- 400 a year: the housing between a robot's elbow joint (axis y) and forearm roll joint (axis x). The axes cross at 0, 0, 0; mm.
- Elbow gear: 54 disc, face y 63.5; twelve M3 on a 42 circle from 15°; 3 mm dowel at x 21; 18 mm cable tube pressed in.
- Upper arm's wall at y 68. Stop pin 8×24 at x −47 reaches y 74.
- Roll gear: seat x 51, body 54, reaching x 25; eight M3 on a 64 circle from 22.5°; 5 mm pin at z −32, 14.5 deep.
- Forearm starts at x 41.
- Roll motor 28 square at y −35, z 0, from x −1 to −71. Plate seat x 2, M3 at y −37 and −25, z ±28. Belt at x 11.5.
- Cap at y −14: M3 at (x, z) (9, 41.5), (−52, 45), (−52, −39), (9, −38.5).
- Cable clip there: M3 at (−8.5, 32), (−21.5, 32).
- Air unions M9×0.75 through z −45, at (x, y) (−36, 2), (−36, 18), (−21, 10).
- Notches for a 3 mm setting pin: z 43.5 at the elbow seam, z −45.5 at the roll seam.
- Peak torques: 54 N m elbow, 17 N m roll.

Two gears at right angles need rigid seats in one piece, with a motor, belt and wires between them. I sand cast the housing in A356, tempered to T6, with its elbow hub up and round one core. Walls are 4.5 mm.

- The side at y −14 is left open for a cap. The core is held there, and the motor and belt go in from there.
- A bulkhead at x 25.5 carries the roll gear in a short nose. The nose starts at x 39, which leaves a 2 mm seam to the forearm.
- The belt runs between the motor plate and the bulkhead. Two cast pedestals therefore reach back from the bulkhead to x 2 and carry the plate above and below the belt.
- The elbow screws clamp 8.5 mm of metal. At 54 N m each of the twelve carries 54 / (0.021 × 12) = 214 N across, before friction.
- A thick pad gives the three air unions their thread, about 7 mm long, and a shelf at the rim carries the cable clip.
- The pad runs on to x −11 for the sake of the third union, at x −21. In the plain wall its seat would leave only 2.7 mm, under four turns of thread.

The model, in FreeCAD:

```python
"""Elbow housing."""

import math
import FreeCAD as App
import Part
from FreeCAD import Vector

CENTRE = (0, 0)
PITCH = {3: 0.5, 9: 0.75}
CLEARANCE = {3: 3.4}
WALL, COVER_WALL, STOCK, LEAD_IN = 4.5, 2.5, 2.5, 0.4  # castings, mouldings, machining stock, chamfers


def plan(x, y, z):
    return Vector(x, y, z)


def side(x, z, y):
    return Vector(x, y, z)


def front(y, z, x):
    return Vector(x, y, z)


def polar(radius, angle, about=(0, 0)):
    return about[0] + radius * math.cos(math.radians(angle)), about[1] + radius * math.sin(math.radians(angle))


def bolt_circle(pcd, number, start=0, about=(0, 0)):
    return [polar(pcd / 2, start + 360 * k / number, about) for k in range(number)]


def laid(items, about, angle):
    """Points or circles, turned by an angle and moved to a place."""
    return [(*polar(v, angle + 90, polar(u, angle, about)), *rest) for u, v, *rest in items]


def corners(u, v, about=(0, 0)):
    return laid([(u, v), (-u, v), (-u, -v), (u, -v)], about, 0)


def rounded(u0, u1, v0, v1, r):
    """A rectangle as its four corner circles."""
    return [(u1 - r, v1 - r, r), (u0 + r, v1 - r, r), (u0 + r, v0 + r, r), (u1 - r, v0 + r, r)]


STOPS = {"J3": {"radius": 47, "angle": 180, "pin": 8, "depth": 16}, "J4": {"radius": 32, "pin": 5}}
J4_CATCH = (0, -STOPS["J4"]["radius"])
CATCH_DEPTH = 14.5
MARK_D, MARK_L = 3, 4
MARKS = {"J3": (43.5, 90), "J4": (45.5, 270)}  # radius, angle
GEAR_17 = {"bore": 19, "out_d": 54, "out_pcd": 42, "out_screws": 12, "out_m": 3}
GEAR_14 = {"od": 74, "pcd": 64, "screws": 8, "body": 54}
PILOT, HUB_WALL = 2.5, 8.5  # depth of an output in its link, and the link's wall under the screws
DOWEL_L = {3: 8}
TUBE_WALL, TUBE_LIP, TUBE_GROUND, MOUTH_CHAMFER = 0.5, 1.5, 0.1, 0.8  # cable tubes
TUBE_D = GEAR_17["bore"] - 1
BRACKET_HOLES = 13


def bracket_holes(spot, angle):
    return laid([(0, BRACKET_HOLES / 2), (0, -BRACKET_HOLES / 2)], spot, angle)


BARREL_FACE = 66
J3_FACE = BARREL_FACE - PILOT
SEAM_X = 39
ELBOW_SPLIT = -14
BULKHEAD_X = 25.5
J4_SEAT = 51
ELBOW = [(80, 0, 45), (-48, 8, 46), (-57, -7, 41)]
ELBOW_HUB = [(0, 0, 45), (-44, 0, 17)]
ELBOW_LEVELS = [(ELBOW_SPLIT - STOCK, 0.35), (0, 0), (51, 2, 22), (54, 34)]
CAP_LEVELS = [(ELBOW_SPLIT, 0.3), (-51, 2, 22), (-54, 34)]
ELBOW_SCREWS = [(9, 41.5), (-52, 45), (-52, -39), (9, -38.5)]
PEDESTAL_X = 2
PEDESTAL_Y = -31
PEDESTAL_Z = 28
J4_PLATE_SCREWS = corners(6, PEDESTAL_Z, (PEDESTAL_Y, 0))
ELBOW_BRACKET, ELBOW_AIR, ELBOW_AIR_Z = ((-15, 32), -90), [(-36, 2), (-36, 18), (-21, 10)], -45


def tangents(circles):
    """For each circle of an outline, the angles at which the outline reaches and leaves it."""
    leave = [math.degrees(math.atan2(b[1] - a[1], b[0] - a[0]) - math.acos((a[2] - b[2]) / math.dist(a[:2], b[:2]))) for a, b in zip(circles, circles[1:] + circles[:1])]
    return [(leave[k - 1], leave[k - 1] + (leave[k] - leave[k - 1]) % 360) for k in range(len(circles))]


def outline(view, circles, level=0, inset=0):
    """Lines and arcs drawn anticlockwise round a list of circles."""
    circles = [(u, v, r - inset) for u, v, r in circles]
    arcs = [[view(*polar(r, angle, (u, v)), level) for angle in (a, (a + b) / 2, b)] for (u, v, r), (a, b) in zip(circles, tangents(circles))]
    edges = []
    for arc, after in zip(arcs, arcs[1:] + arcs[:1]):
        edges += [Part.Arc(*arc).toShape(), Part.LineSegment(arc[2], after[0]).toShape()]
    return Part.Wire(edges)


def lofted(view, circles, levels):
    """An outline lofted through levels, each (level, inset) or (level, inset, radius of the edge there)."""
    body = Part.makeLoft([outline(view, circles, *level[:2]) for level in levels], True, True)
    across = view(0, 0, 1)
    for level, _, *radius in levels:
        if radius:
            edges = [e for e in body.Edges if all(abs(p.dot(across) - level) < 1e-4 for p in e.discretize(3))]
            body = body.makeFillet(radius[0], edges)
    return body


def inside(levels, wall):
    """The levels of the room in a shell that is open at its first level and closed at its last."""
    way = math.copysign(1, levels[-1][0] - levels[0][0])
    slopes = [math.atan2(b[1] - a[1], way * (b[0] - a[0])) for a, b in zip(levels, levels[1:])] + [math.pi / 2]
    room = [(levels[0][0] - way, levels[0][1] + wall / math.cos(slopes[0]) - math.tan(slopes[0]))]
    for (level, inset, *radius), a, b in zip(levels[1:], slopes, slopes[1:]):
        mitre = wall / math.cos((b - a) / 2)
        room.append((level - way * mitre * math.sin((a + b) / 2), inset + mitre * math.cos((a + b) / 2), *[r - wall for r in radius]))
    return room


def wall_boss(spot, angle, top, root):
    """A cast screw boss that widens into the wall that lies at an angle from it."""
    return lofted(side, [(*spot, 4), (*polar(10, angle, spot), 6)], [(top, 0), (root, -abs(root - top) / 50)])


def drafted(circles, half=80):
    """A side outline with draft both ways from the parting at y = 0."""
    return lofted(side, circles, [(-half, half / 45), (0, 0), (half, half / 45)])


def rod(view, spot, d, start, end):
    return Part.makeCylinder(d / 2, abs(end - start), view(*spot, min(start, end)), view(0, 0, 1))


def drill(view, spots, d, start, end):
    return [rod(view, spot, d, start, end) for spot in spots]


def tap(view, spots, d, start, end):
    """Threaded holes at nominal size, with the tapping drill going three pitches deeper."""
    past = math.copysign(3 * PITCH[d], end - start)
    return drill(view, spots, d, start, end) + drill(view, spots, d - PITCH[d], end, end + past)


def sink(view, d, level, way, size):
    """Chamfers the mouth of a central hole."""
    return Part.makeCone(d / 2 + size, d / 2 - size, 2 * size, view(0, 0, level), view(0, 0, way))


def bore(view, d, start, end):
    return [rod(view, CENTRE, d, start, end), sink(view, d, start, math.copysign(1, end - start), LEAD_IN)]


def mill(view, circles, start, end):
    return [Part.Face(outline(view, circles, start)).extrude(view(0, 0, end - start))]


def pin_cuts(view, spot, d, face, floor, past=5):
    """The seat of a pressed m6 pin, reamed under size. The drill goes right through, so that the air leaves and the pin can be driven out."""
    return [rod(view, spot, d - 0.2, face, floor + math.copysign(past, floor - face)), rod(view, spot, d - 0.03, face, floor)]


def mark_cut(axis, view, face, way, run=5, length=MARK_L):
    radius, angle = MARKS[axis]
    return mill(view, [(*polar(r, angle), MARK_D / 2) for r in (radius + run, radius)], face, face + way * length)


def elbow_outer():
    elbow = lofted(side, ELBOW, ELBOW_LEVELS)
    elbow = elbow.cut(Part.makeBox(120, 10, 120, Vector(BULKHEAD_X - 1.5, ELBOW_SPLIT + 0.3 - 10, -60)))
    bulkhead = lofted(side, ELBOW, inside(CAP_LEVELS, COVER_WALL + 1)).common(drafted(rounded(BULKHEAD_X, 70, -70, 70, 3)))  # bulkhead, under the cap
    elbow = elbow.fuse(bulkhead).removeSplitter()
    elbow = elbow.fuse(lofted(side, ELBOW_HUB, [(20, 0), (BARREL_FACE + STOCK, 1)])).removeSplitter()
    elbow = elbow.common(drafted(rounded(-120, SEAM_X + 3.5, -70, 70, 3)))
    nose = rod(front, CENTRE, GEAR_14["od"] + 3, SEAM_X, J4_SEAT + 5).common(drafted(rounded(0, J4_SEAT + 3.5, -70, 70, 3)))  # nose for the J4 gear
    elbow = elbow.fuse(nose).removeSplitter()
    pedestals = [lofted(front, laid(rounded(-11, 11, -4.5, 4.5, 3), (PEDESTAL_Y, way * (PEDESTAL_Z - 1.2)), 0), [(PEDESTAL_X - STOCK, 0), (BULKHEAD_X + 3, -0.6)]) for way in (1, -1)]
    return elbow.fuse(pedestals).removeSplitter()


def elbow_core():
    room = lofted(side, ELBOW, inside(ELBOW_LEVELS, WALL))
    room = room.common(drafted(rounded(-120, BULKHEAD_X + 0.5, -70, 70, 3)))
    room = room.cut([wall_boss(spot, math.copysign(90, spot[1]), ELBOW_SPLIT - 5, 55) for spot in ELBOW_SCREWS])
    room = room.cut(lofted(side, rounded(-52, -11, -55, ELBOW_AIR_Z + 6.5, 3), [(ELBOW_SPLIT - 5, 0), (55, -1.3)]))  # pad of the air ports
    room = room.cut(lofted(side, laid(rounded(-22, 4.5, -11, 11, 4), *ELBOW_BRACKET), [(ELBOW_SPLIT - 5, 0), (ELBOW_SPLIT + 11, -0.4)]))  # shelf of the cable bracket
    return room.fuse(rod(front, CENTRE, GEAR_14["body"] - 5, BULKHEAD_X - 5, J4_SEAT + 5)).removeSplitter()


J3_STOP = STOPS["J3"]
ELBOW_CUTS = [
    # hub face
    mill(side, rounded(-130, 80, -65, 65, 25), BARREL_FACE + STOCK, BARREL_FACE),
    # output pilot
    bore(side, GEAR_17["out_d"] + 0.04, BARREL_FACE, J3_FACE),
    # cable way
    drill(side, [CENTRE], TUBE_D - 2 * TUBE_WALL, J3_FACE, J3_FACE - HUB_WALL - 3),
    # cable tube seat
    bore(side, TUBE_D - TUBE_GROUND - 0.04, J3_FACE, J3_FACE - HUB_WALL + TUBE_LIP),
    # output screws
    drill(side, bolt_circle(GEAR_17["out_pcd"], GEAR_17["out_screws"], 180 / GEAR_17["out_screws"]), CLEARANCE[GEAR_17["out_m"]], J3_FACE, J3_FACE - HUB_WALL - 3),
    # output dowel
    pin_cuts(side, (GEAR_17["out_pcd"] / 2, 0), GEAR_17["out_m"], J3_FACE, J3_FACE - DOWEL_L[GEAR_17["out_m"]] / 2, 6),
    # J3 stop pin
    pin_cuts(side, polar(J3_STOP["radius"], J3_STOP["angle"]), J3_STOP["pin"], BARREL_FACE, BARREL_FACE - J3_STOP["depth"]),
    # J3 zero mark
    mark_cut("J3", side, BARREL_FACE, -1),
    # cap face
    mill(side, rounded(-165, PEDESTAL_X - 5, -85, 90, 25), ELBOW_SPLIT - STOCK, ELBOW_SPLIT),
    # cap face beside a pedestal
    *[mill(side, rounded(-22, BULKHEAD_X - 1, *span, 8.5), ELBOW_SPLIT - STOCK, ELBOW_SPLIT) for span in ((33, 62), (-62, -33))],
    # motor plate seat
    mill(side, rounded(PEDESTAL_X - 18, PEDESTAL_X, -40, 40, 6.5), PEDESTAL_Y - 12.5, PEDESTAL_Y + 12.5),
    # way for the cutter and the driver between the pedestals
    drill(side, [CENTRE], 49.4, PEDESTAL_Y - 12.5, PEDESTAL_Y + 12.5),
    # output screw seat
    drill(side, [CENTRE], 48.6, J3_FACE - HUB_WALL - 8, J3_FACE - HUB_WALL),
    # nose face
    mill(front, rounded(-105, 70, -45, 45, 25), J4_SEAT + 3.5, J4_SEAT),
    # nose and seam face
    [rod(front, CENTRE, 170, J4_SEAT, SEAM_X).cut(rod(front, CENTRE, GEAR_14["od"] - 1, J4_SEAT, SEAM_X))],
    # gear seat
    bore(front, GEAR_14["body"] + 0.04, J4_SEAT, BULKHEAD_X - 2),
    # gear screws
    tap(front, bolt_circle(GEAR_14["pcd"], GEAR_14["screws"], 180 / GEAR_14["screws"]), 3, J4_SEAT, J4_SEAT - 7),
    # J4 catch pin
    pin_cuts(front, J4_CATCH, STOPS["J4"]["pin"], J4_SEAT, J4_SEAT - CATCH_DEPTH, 12),
    # J4 zero mark
    mark_cut("J4", front, SEAM_X, -1),
    # air port seats
    drill(plan, ELBOW_AIR, 14, ELBOW_AIR_Z - 3, ELBOW_AIR_Z),
    # air ports
    tap(plan, ELBOW_AIR, 9, ELBOW_AIR_Z, ELBOW_AIR_Z + 10),
]
ELBOW_JIG_CUTS = [
    # cable mouth: breaks the lip over which the harness leaves a cable tube
    [sink(side, TUBE_D - 2 * TUBE_WALL, J3_FACE - HUB_WALL, 1, MOUTH_CHAMFER)],
    # motor plate screws
    tap(front, J4_PLATE_SCREWS, 3, PEDESTAL_X, PEDESTAL_X + 9),
    # cap and bracket screws
    tap(side, ELBOW_SCREWS + bracket_holes(*ELBOW_BRACKET), 3, ELBOW_SPLIT, ELBOW_SPLIT + 7),
]

piece = elbow_outer().cut(elbow_core())
for tools in ELBOW_CUTS + ELBOW_JIG_CUTS:
    piece = piece.cut(tools)

result = piece.removeSplitter()
Part.show(result)
```
